- Holds a rubber septum against the bottom of a centrifuge tube while a needle pierces both from below.
- Datum: the seat's underside in its working position, z up on the needle's axis.
- Holder: bore 34.2 mm, floor at z -2. The seat must be able to sink to that floor and rise 5 mm.
- Retaining screw: 3 mm thick, enters from the side at z 8.5 and ends 14.5 mm from the axis. It must stop the rise.
- Spring: 17 mm outside, stands on the end of a 20 mm column that is screwed into the holder from below, level with its floor, and is 10.5 mm long in the working position.
- Septum: 10.2 mm across, 3 thick, top at z 13.5. Needle: 2 mm.
- Tube: round-ended, 14 mm; larger ones will follow. At 1 bar it presses down with 15 N.
- Sugar and salt solutions.
- Quantity: 120 a year.

Acetal slides dry in the holder and stands up to salt and syrup. All the features are round, so the seat is turned from both ends.

At 34 mm it has 0.2 mm of play in the bore. A recess of 18 mm, 8.5 deep, takes the spring: 10.5 less the 2 mm gap below.

The septum's pocket is 10 mm wide, so the rubber is squeezed by 0.2 and stays in. Under it is a 2 mm web with a 3 mm hole for the needle. The tube's 15 N shears that web at 15 / (3.14 x 10 x 2) = 0.24 MPa.

A groove 28.5 mm across runs from z 2 to 12.5. Its lower edge meets the screw after exactly 5 mm of rise; going down, the floor stops the seat with 0.5 mm still free above the screw. The top is a shallow dish 30 mm wide, which leads a tube set down off centre toward the septum.

The model, in FreeCAD:

```python
"""Septum seat."""

import FreeCAD as App
import Part
from FreeCAD import Vector

SPIGOT_L = 8
SEAT_D, SEAT_H, SEAT_UNDER, SEAT_LIFT, DISH_D, DISH_DEEP = 34, 17, 2, 5, 30, 3.5
SEPTUM_D, SEPTUM_T = 10, 3
KEEPER_Z, SEAT_GROOVE_D = 18.5, 28.5  # a screw keeps the seat in its holder
SPRING_D = 17
SPRING_FITTED = 10.5


def turned(*outline):
    """Revolves an outline of (diameter, z) about Z; a third number chamfers that corner."""
    corners = [Vector(p[0] / 2, 0, p[1]) for p in outline]
    points = []
    for k, (corner, p) in enumerate(zip(corners, outline)):
        beside = (corners[k - 1], corners[(k + 1) % len(corners)])
        points += [corner + (other - corner).normalize() * p[2] for other in beside] if len(p) > 2 else [corner]
    face = Part.Face(Part.makePolygon(points + [points[0]]))
    return face.revolve(Vector(0, 0, 0), Vector(0, 0, 1), 360)


recess, dish = SPRING_FITTED - SEAT_UNDER, SEAT_H - DISH_DEEP
keeper = KEEPER_Z - SPIGOT_L - SEAT_UNDER
low, high = keeper - 1.5 - SEAT_LIFT, keeper + 2 + SEAT_UNDER
seat = turned((SPRING_D + 1, 0), (SEAT_D, 0, 0.6), (SEAT_D, low), (SEAT_GROOVE_D, low), (SEAT_GROOVE_D, high), (SEAT_D, high), (SEAT_D, SEAT_H, 0.5), (DISH_D, SEAT_H), (SEPTUM_D, dish), (SEPTUM_D, dish - SEPTUM_T),
              (3, dish - SEPTUM_T), (3, recess), (SPRING_D + 1, recess))

result = seat
Part.show(result)
```
